The outer panel of a small aircraft's wing carries the tube that joins it to the centre section. The tube sits in an aluminium sleeve, 17.46 mm outside, bonded along the rear of the spar. This rib holds the sleeve's far end.

Measure aft from the spar's rear face and up from the chord line:

- Sleeve axis 10.4 mm aft and 2.9 mm up. It is tilted 3.5 degrees to the panel, in the vertical plane.
- The skins' inner faces are at +21.1 and −11.8 mm at the spar, and at +20.9 and −11.3 mm at 21 mm aft.
- A plywood strip 1.5 mm thick, running along the rear of the sleeve, ends against the rib.
- The foam behind leaves room to 27 mm aft.
- If the sleeve's other bonds gave way, its end would push up or down with 210 N.
- The rib is bonded to the spar and both skins. 80 are needed yearly.

The rib is flat and is held only by glue, so I laser-cut it from 4 mm plywood, which bonds well. It fills the height between the skins and bonds to them and to the spar.

The sleeve crosses it at 3.5 degrees and so drifts 0.24 mm through the thickness. A 17.8 mm hole gives 0.34 mm of play, enough for the tilt and a film of glue.

Ahead of the hole only 1.4 mm of wood would be left at the thinnest place. I cut that sliver away in an 8 mm opening and let the spar close the gap. Behind the hole a full-height rib ending at 21 mm would leave 1.9 mm, so a tab 20 mm high carries it 5 mm further aft and makes that 6.9 mm.

The 210 N bears on 17.5 × 4 mm, or 3 MPa. The front edge still has about 25 × 4 mm of glue, which sees 2.1 MPa.

The model, in CadQuery:

```python
"""Panel socket rib. The solid's x runs aft from the leading edge at the panel's root, its y up from the chord line; the spar's rear face is at x = 103.8."""

import math
import cadquery as cq

GLUE = 0.1  # bond line
SKIN = 0.4
INSET = SKIN + GLUE
WING_SECTION = {1: (-0.008, 0.161, 0.74, 1.1), -1: (-0.0116, -0.044, 0.46, 0)}  # tail, slope, straight, full
SPAR_U = 0.3
CHORD = 336
TIP_CHORD = 160
DIHEDRAL = 3.5
PANEL_SPAN = 805
SPAR_Y = SPAR_U * CHORD
SPAR_WIDTH = 6
JOINER_Z = 11.5
SLEEVE_D = 17.462
SLEEVE_HOLE = 17.6
SLEEVE_BED_FLOOR = 1.5
JOINER_Y = SPAR_Y + SPAR_WIDTH / 2 + SLEEVE_BED_FLOOR + 2 * GLUE + SLEEVE_D / 2
DOUBLER, SOCKET_RIB, SOCKET_RIB_END = (139, 24, 1.5), 4, 130


def sin(degrees):
    return math.sin(math.radians(degrees))


def cos(degrees):
    return math.cos(math.radians(degrees))


def steps(first, last, count):
    return [first + (last - first) * k / count for k in range(count + 1)]


class Panel:
    """A straight or tapered lifting surface along x, whose spar line stands square to its root."""

    def __init__(self, section, root, tip, span):
        self.section = section
        self.root = root
        self.tip = tip
        self.span = span

    def chord(self, x):
        return self.root + (self.tip - self.root) * x / self.span

    def u(self, x, y):
        return SPAR_U + (y - SPAR_U * self.root) / self.chord(x)

    def ordinate(self, side, u):
        tail, slope, straight, full = self.section[side]
        r = min(math.sqrt(max(u, 0) / straight), 1)
        return tail + slope * (1 - u) - (tail + slope) * (1 - r) ** 2 * (1 + full * r)

    def slope(self, side, u):
        return (self.ordinate(side, u + 1e-6) - self.ordinate(side, u - 1e-6)) / 2e-6

    def z(self, side, x, y, inset=0):
        u = self.u(x, y)
        return self.chord(x) * self.ordinate(side, u) - side * inset * math.hypot(1, self.slope(side, u))

    def rib(self, x, y0, y1, inset=INSET):
        """The flat outline of what stands inside the skins between two stations."""
        upper, lower = ([(y, self.z(side, x, y, inset)) for y in steps(y0, y1, 6)] for side in (1, -1))
        lower.reverse()
        return (
            cq.Workplane("XY")
            .moveTo(*upper[0])
            .spline(upper[1:], includeCurrent=True)
            .lineTo(*lower[0])
            .spline(lower[1:], includeCurrent=True)
            .close()
        )


OUTER = Panel(WING_SECTION, CHORD, TIP_CHORD, PANEL_SPAN)
SPAR_FACES = (SPAR_Y - SPAR_WIDTH / 2 - GLUE, SPAR_Y + SPAR_WIDTH / 2 + GLUE)
SOCKET_X = DOUBLER[0] + GLUE + SOCKET_RIB / 2  # from the end of the skins
PANEL_SOCKET_Z = (JOINER_Z - SOCKET_X * sin(DIHEDRAL)) / cos(DIHEDRAL)
panel = OUTER
x = SOCKET_X + SOCKET_RIB / 2
height = PANEL_SOCKET_Z

result = (
    panel.rib(x, SPAR_FACES[1], SOCKET_RIB_END - 5)
    .extrude(SOCKET_RIB / 2)
    .moveTo(JOINER_Y, height)
    .circle(SLEEVE_HOLE / 2 + 0.1)
    .cutBlind(SOCKET_RIB / 2)
    .moveTo(JOINER_Y - SLEEVE_D / 2, height)
    .rect(SLEEVE_D, 8)
    .cutBlind(SOCKET_RIB / 2)
    .moveTo(SOCKET_RIB_END - 5 / 2, height)
    .rect(5, 20)
    .extrude(SOCKET_RIB / 2)
    .mirror("XY", union=True)
)
```
